The saddle is the rear member of a carriage that runs sideways on two rails and carries two vertical lifts at its front. Measure from the centre of its face.

- Rear face: two ball-guide blocks, 70 above and below centre. Each has four M3 threads, 3.5 deep, at ±6 across and ±10.5 in height.
- Rear face, centre: the drive nut's arm, with two M3 threads at ±5 across.
- Front face: two home sensors, at -22.5 across and 15 down, and at +22.5 across and 76 up. Their M3 screws are 9.5 either side. They must sit flat.
- Top and bottom: end plates 190 apart, with M4 screws at ±35, 4 behind the front face.

A stalled lift pushes with 115 N, up to 179 in front of the rear face. We make 600 a year.

The stalled lift tips the carriage with 115 x 179 = 20.6 N m. Over blocks 140 apart that is 147 N each, shared by four M3 screws, so a plain plate will do.

I mill it from 6061, 90 x 190 x 8, and anodise it. The M4 screws enter its edges in the middle of the thickness, which leaves 2 mm of metal each side of the thread; the threads are 10 deep.

The block and nut-arm screws go in from the front, where the sensors need a flat face. Their heads sink into 6 mm counterbores 3 deep. Five millimetres remain beneath, so M3 x 8 screws reach 3 mm into the blocks and don't bottom in the 3.5 mm threads.

The sensor holes are threaded through the plate, so no nuts are needed behind.

The model, in FreeCAD:

```python
"""Saddle, placed as in the whole machine with the carriage in mid-travel: the centre of its front face is at (0, 247, 197), Y runs to the rear and Z up."""

import FreeCAD as App
import Part
from FreeCAD import Vector

Y = Vector(0, 1, 0)
Z = Vector(0, 0, 1)
PITCH = {2.5: 0.45, 3: 0.5, 4: 0.7}                     # metric coarse threads
CLEAR3 = 3.4
DECK = 83
NEST_Y = 108
SLEEVE_Z = DECK + 102
SLEEVE_FRAME_T = 8
ROD_Z = DECK + 161
FRAME_BACK = 62
BLOCK_HOLES = [(x, y) for x in (-10.5, 10.5) for y in (-6, 6)]
LIFT_T = 5
LIFT_DROP = 20
LIFT_Y = NEST_Y + FRAME_BACK + LIFT_T
COLUMN_L = 190
COLUMN_Z = DECK + 19
MID_Z, COLUMN_TOP = COLUMN_Z + COLUMN_L / 2, COLUMN_Z + COLUMN_L
SLEEVE_BLOCK_Z, ROD_BLOCK_Z = SLEEVE_Z + SLEEVE_FRAME_T - LIFT_DROP, ROD_Z + LIFT_DROP
SCREW_X = 22.5
REACH = 44
HOLDER_H = 18
TONGUE_SCREWS = 5
SENSOR_GAP = 28
SENSOR_EARS = 9.5
SCREW_Y = LIFT_Y + REACH
BOX_W = 90
BOX_T = 8
SADDLE_Y = SCREW_Y + SENSOR_GAP
SADDLE_BACK = SADDLE_Y + BOX_T
CROSS_RAIL_Z = (MID_Z - 70, MID_Z + 70)

LIFT_SENSORS = [(-SCREW_X, SLEEVE_BLOCK_Z + HOLDER_H / 2), (SCREW_X, ROD_BLOCK_Z + HOLDER_H / 2)]
SENSOR_BOLTS = [Vector(x + ear, SADDLE_Y, z) for x, z in LIFT_SENSORS for ear in (-SENSOR_EARS, SENSOR_EARS)]
SADDLE_SEATS = [(x, SADDLE_Y + BOX_T / 2) for x in (-35, 35)]


def drill(points, way, d, depth):
    """Cylinders that start at the points and run along way."""
    return [Part.makeCylinder(d / 2, depth, point, way) for point in points]


def tap(points, way, d, depth):
    """A blind thread, with its core hole three pitches deeper."""
    return drill(points, way, d, depth) + drill(points, way, d - PITCH[d], depth + 3 * PITCH[d])


saddle = Part.makeBox(BOX_W, BOX_T, COLUMN_L, Vector(-BOX_W / 2, SADDLE_Y, COLUMN_Z))

seat_y = SADDLE_BACK - LIFT_T
seats = [Vector(y, seat_y, z + x) for z in CROSS_RAIL_Z for x, y in BLOCK_HOLES]
seats += [Vector(x, seat_y, MID_Z) for x in (-TONGUE_SCREWS, TONGUE_SCREWS)]

holes = drill(seats, Y, CLEAR3, LIFT_T)
holes += drill(seats, -Y, 6, BOX_T)
holes += drill(SENSOR_BOLTS, Y, 3, BOX_T)
holes += tap([Vector(x, y, COLUMN_TOP) for x, y in SADDLE_SEATS], -Z, 4, 10)
holes += tap([Vector(x, y, COLUMN_Z) for x, y in SADDLE_SEATS], Z, 4, 10)

for hole in holes:
    saddle = saddle.cut(hole)

result = saddle.removeSplitter()
Part.show(result)
```
